- Drives the reduction wheel of a toy drone's rotor, from a small brushed motor.
- Datum: the motor's mounting face, heights along its shaft.
- Motor shaft: 2 mm, straight-knurled to 2.02 mm from 2.6 up to its end at 9 mm.
- Wheel: acetal, 62 teeth, module 0.5, 20° pressure angle, profile shift -0.1, between heights 4 and 8 mm. Its axis is 18.35 mm from the motor's.
- Reduction wanted: about 5.6 to 1.
- It must pass through a 7.2 mm hole when the motor is taken out.
- 8 mN m at 28,000 rpm, and 29 mN m if the rotor is blocked; unlubricated, with some dust.
- Needed: 400,000 a year.

Eleven teeth against 62 give 5.64 to 1. So few teeth would be badly undercut, so I shift the profile by +0.3. That removes most of the undercut, and with the wheel's -0.1 it gives exactly the 18.35 mm centres: 0.5 x (36.5 + 0.2). The tip diameter comes to 6.8 mm, which passes the 7.2 mm hole.

Brass turns and hobs quickly and runs well against acetal. The blank is turned and reamed from bar in one chucking, then hobbed on its bore, so the teeth run true to the shaft.

The 2.00 mm bore presses on the 2.02 mm knurl, with 1.3 mm of metal left under the tooth roots. A small lead-in on the motor's side starts the press. The 5.5 mm width overlaps the 4 mm wheel at both faces, so small errors in height cost no contact.

The part in FreeCAD (millimetres):

```python
"""Pinion. z runs from its outer end, 8.8 mm above the motor's mounting face, down toward the motor."""

import math
import FreeCAD as App
import Part
from FreeCAD import Vector

DRAFT = 0.7
MODULE = 0.5
PINION_TEETH = 11
SHIFT = 0.3
BACKLASH = 0.1
PRESSURE_ANGLE = 20
PINION_WIDTH = 5.5
PINION_BORE = 2


def slope(angle):
    return math.tan(math.radians(angle))


def peg(d, z0, z1, draft=DRAFT):
    """A round post or hole, d across at z0, that widens toward z1."""
    base, axis = Vector(0, 0, z0), Vector(0, 0, math.copysign(1, z1 - z0))
    high = abs(z1 - z0)
    if draft:
        return Part.makeCone(d / 2, d / 2 + high * slope(draft), high, base, axis)
    return Part.makeCylinder(d / 2, high, base, axis)


def teeth(count, shift):
    """Outline of an involute spur gear, with a tooth on +x."""
    pitch, alpha = MODULE * count / 2, math.radians(PRESSURE_ANGLE)
    base, tip, root = pitch * math.cos(alpha), pitch + MODULE * (1 + shift), pitch - MODULE * (1.25 - shift)
    involute = lambda a: math.tan(a) - a
    thick = MODULE * (math.pi / 2 + 2 * shift * math.tan(alpha)) - BACKLASH / 2
    half = lambda r: thick / (2 * pitch) + involute(alpha) - involute(math.acos(min(base / r, 1)))
    spot = lambda r, a: Vector(r * math.cos(a), r * math.sin(a), 0)
    radii = (root, (root + tip) / 2, tip)
    edges = []
    for k in range(count):
        a, b = 2 * math.pi * k / count, 2 * math.pi * (k + 1) / count
        for points in (
            [spot(r, a - half(r)) for r in radii],
            [spot(tip, a + s * half(tip)) for s in (-1, 0, 1)],
            [spot(r, a + half(r)) for r in radii[::-1]],
            [spot(root, t) for t in (a + half(root), (a + b) / 2, b - half(root))],
        ):
            edges.append(Part.Arc(*points).toShape())
    return Part.Wire(edges)


pinion = Part.Face(teeth(PINION_TEETH, SHIFT)).extrude(Vector(0, 0, PINION_WIDTH))
pinion = pinion.cut(Part.makeCylinder(PINION_BORE / 2, PINION_WIDTH))
pinion = pinion.cut(peg(PINION_BORE, PINION_WIDTH - 0.2, PINION_WIDTH, 45))  # lead-in, on the motor's side

result = pinion
Part.show(result)
```
